Needed: a propeller that slides over the rotor of a small underwater motor, 6,000 a year, at low cost. Depths are from the rotor's front face.

- Rotor: 28 mm across, 27 mm long, with a 0.5 mm chamfer round its front edge. A fixed rim stands at depth 28.
- Its face has two M2.5 threads 19 mm apart, for countersunk screws with 4.5 mm heads. Four 4 mm holes lie at radius 9.4, at 50°, 130°, 230° and 310° from the screws' line.
- At those four angles, water and sand leave the rotor's side at depth 2.25 and must get out at the rim.
- Full throttle: 21 N at 3,600 rpm from 0.21 N m; 33 N at 4,500 rpm from 0.32 N m.
- Ahead is clockwise seen from the front, and water leaves forward. It also runs astern.
- Swept circle 70 mm at most. A tip takes a 25 N knock.
- The owner replaces it with one tool.

Low cost at this volume points to injection moulding in a plain two-part mould, in tough polycarbonate. Three blades, none spanning more than 66°, never overlap, so both halves pull straight. The parting face follows each blade and swings forward to the next.

The blades sweep 61 mm at 76 mm pitch. They thin from about 2.95 mm at the root, measured along the axis, toward the tip, with 0.9 mm edges so that they fill. A 25 N tip knock gives about 25 MPa at the root; polycarbonate yields near 60.

The bore is 28.2 mm at its floor and drafted 1°, so the hub centres near its closed end. Four flutes carry water and sand from the rotor to the rim. Four hollow pegs of 3.8 mm enter the rotor's holes and take the torque, 8.5 N each. The two screws then carry only astern thrust.

The model, in build123d:

```python
"""Propeller. The hub's front face is z = 0, with +z forward; the rotor's front face, from which the brief counts depths, is at z = -2.5."""

import functools
import math
from build123d import *

hub_d = 31.8
hub_length = 30
hub_end_wall = 2.5
hub_edge_r = 0.5
hub_bore, hub_floor_r = 28.2, 0.6
draft = 1  # the hub swells a little toward its parting line
opening_d = 10.8
screw_spacing = 19
screw_hole_d = 3.1
screw_seat_d = 4.4  # moulded in
gate_spot = (0.2, -10.2)
gate_dimple_d, gate_dimple_depth, gate_d = 1.9, 0.2, 1.2
flute_r, flute_depth, flute_draft = 11, 0.55, 0.7
peg_d, peg_wall, peg_height = 3.8, 1, 1.3
blades = 3
swept_d = 61
blade_pitch = 76
blade_at = 7.7
blade_corner_r = 0.5
blade_edge = 0.9  # a land in place of a sharp edge, so that the blade fills
blade_rows = [(15, 82, 66, 3.4), (18.5, 78.8, 53.5, 2.9), (22, 76.8, 42.4, 2.4), (25.5, 75.7, 33, 1.9), (29, 75.3, 26, 1.5), (32.5, 75.3, 21.5, 1.2)]
parting_run = (-5, 66)
seam_run, seam_rows = (60, 123), [(15.8, 0.7), (16.35, 0.2)]
lead_in = 0.3
flood_angles = (50, 130, 230, 310)
flood_hole_r = 9.4
draft_slope = math.tan(math.radians(draft))
DOWN = (Align.CENTER, Align.CENTER, Align.MAX)


def polar(r, angle, z=0):
    return Vector(r, 0, z).rotate(Axis.Z, angle)


def section(*points):
    """Half section (radius, z) of a round piece, for revolving."""
    with BuildSketch(Plane.XZ) as sketch:
        with BuildLine():
            Polyline(*points, close=True)
        make_face()
    return sketch.sketch


def helix_z(turn):
    """Height of a blade's front face, so many degrees behind its front edge."""
    return -blade_at - blade_pitch * turn / 360


def blade_section(radius, front, span, thickness):
    """Section on the chord between the blade's edges: a helical face and an arched back."""
    start, end = polar(radius, front), polar(radius, front - span)
    face, back = [], []
    for k in range(9):
        spot = start + (end - start) * (k / 8)
        z = helix_z(front - math.degrees(math.atan2(spot.Y, spot.X)))
        arch = (thickness - blade_edge) * (1 - (k / 4 - 1) ** 2)
        face.append(spot + Vector(0, 0, z))
        back.append(spot + Vector(0, 0, z - blade_edge - arch))
    with BuildLine() as outline:
        Spline(*face)
        Line(face[-1], back[-1])
        Spline(*back[::-1])
        Line(back[0], face[0])
    return Face(outline.wire())


@functools.cache
def blade():
    with BuildPart() as part:
        loft([blade_section(*row) for row in blade_rows])
        Cylinder(swept_d / 2, hub_length, align=DOWN, rotation=(0, 0, 180), mode=Mode.INTERSECT)
        tip = part.faces().filter_by(GeomType.CYLINDER)[0]
        fillet(tip.edges().sort_by(SortBy.LENGTH)[:2], blade_corner_r)
    return part.part


def parting_z(turn):
    """The parting line follows a blade's root, then swings forward in an S to the next blade."""
    first, last = parting_run
    pitch_angle = 360 / blades
    turn = (turn - first) % pitch_angle + first
    swing = max(turn - last, 0) / (pitch_angle + first - last)
    return helix_z(turn - pitch_angle * swing ** 2 * (3 - 2 * swing)) - blade_edge / 2


def behind_parting(rings, depth):
    """All that lies behind the parting face, down to depth. rings: (radius, angle of the front edge), from outside in."""
    angles = range(0, 360, 4)

    def ring(radius, height):
        return Wire([Edge.make_spline([polar(radius, a, height(a)) for a in angles], periodic=True, parameters=[*angles, 360])])

    waves = [ring(radius, lambda a: parting_z(front - a)) for radius, front in rings]
    return Solid.make_loft([ring(rings[0][0], lambda a: -depth), *waves, ring(rings[-1][0], lambda a: 1 - hub_length)], ruled=True)


def hub_front():
    """The hub ahead of the parting line, with its rounded edge and the dimple of the gate."""
    with BuildPart() as part:
        Cone(hub_d / 2 + hub_length * draft_slope, hub_d / 2, hub_length, align=DOWN)
        fillet(part.edges().sort_by(Axis.Z)[-1], hub_edge_r)
        with Locations(gate_spot):
            Cone(gate_dimple_d / 2 - gate_dimple_depth, gate_dimple_d / 2, gate_dimple_depth, align=DOWN, mode=Mode.SUBTRACT)
            Cylinder(gate_d / 2, gate_dimple_depth, align=DOWN)
    return part.part


def hub_skirt():
    """The hub behind the parting line: its draft runs the other way, which leaves a fine step."""
    with BuildPart() as part:
        Cone(hub_d / 2, hub_d / 2 + hub_length * draft_slope, hub_length, align=DOWN)
    return part.part


def seam_section(turn):
    """Across the ridge, centred on the parting face, which leans as the blades' front edge does."""
    (root_r, root_front, *_), (next_r, next_front, *_) = blade_rows[:2]
    sides = []
    for r, width in seam_rows:
        share = (r - root_r) / (next_r - root_r)
        z = (1 - share) * parting_z(turn) + share * parting_z(turn + next_front - root_front)
        sides.append([polar(r, root_front - turn, z + way * width / 2) for way in (1, -1)])
    return Face(Wire.make_polygon([*sides[0], *sides[1][::-1]]))


@functools.cache
def seam():
    first, last = seam_run
    with BuildPart() as part:
        loft([seam_section(turn) for turn in range(first, last + 1, 3)])
    return part.part


def drafted_bore(r, angle, mouth_chamfer=0):
    """From the hub's floor to its mouth."""
    mouth = r + (hub_length - hub_end_wall) * math.tan(math.radians(angle))
    end = [(mouth, mouth_chamfer - hub_length)] if mouth_chamfer else []
    with BuildPart() as part:
        revolve(section((0, -hub_end_wall), (r, -hub_end_wall), *end, (mouth + mouth_chamfer, -hub_length), (0, -hub_length)), Axis.Z)
        fillet(part.faces().sort_by(Axis.Z)[-1].edges(), hub_floor_r)
    return part.part


def peg():
    r, lean = peg_d / 2, peg_height * draft_slope
    with BuildPart() as part:
        revolve(section((r - peg_wall, 0), (r, 0), (r - lean, lead_in - peg_height), (r - lead_in, -peg_height), (r - peg_wall + lean, -peg_height)), Axis.Z)
    return part.part


def hub_room():
    """The bore that takes the rotor, with a lead-in at its mouth, its flutes and its pegs."""
    bore, flute, one_peg = drafted_bore(hub_bore / 2, draft, lead_in), drafted_bore(flute_r, flute_draft), peg()
    with BuildPart() as part:
        add(bore)
        with Locations(*[Location(polar(hub_bore / 2 + flute_depth - flute_r, angle), angle + 180) for angle in flood_angles]):
            add(flute)
        with Locations(*[polar(flood_hole_r, angle, -hub_end_wall) for angle in flood_angles]):
            add(one_peg, mode=Mode.SUBTRACT)
    return part.part


def hub_holes():
    """The central opening, and the two screw holes with their seats."""
    seat = (screw_seat_d - screw_hole_d) / 2
    with BuildPart() as part:
        Cone(opening_d / 2 - hub_end_wall * draft_slope, opening_d / 2, hub_end_wall, align=DOWN)
        with PolarLocations(screw_spacing / 2, 2):
            Cylinder(screw_hole_d / 2, hub_end_wall, align=DOWN)
            Cone(screw_hole_d / 2, screw_seat_d / 2, seat, align=DOWN)
    return part.part


@functools.cache
def make_propeller():
    behind = behind_parting([row[:2] for row in blade_rows[1::-1]], hub_length + 1)
    front, skirt, one_blade, one_seam, cuts = hub_front(), hub_skirt() & behind, blade(), seam(), [hub_room(), hub_holes()]
    with BuildPart() as part:
        add(front)
        add(behind, mode=Mode.SUBTRACT)
        add(skirt)
        with PolarLocations(0, blades):
            add(one_blade)
            add(one_seam)
        add(cuts, mode=Mode.SUBTRACT)
    return part.part


result = make_propeller()
```
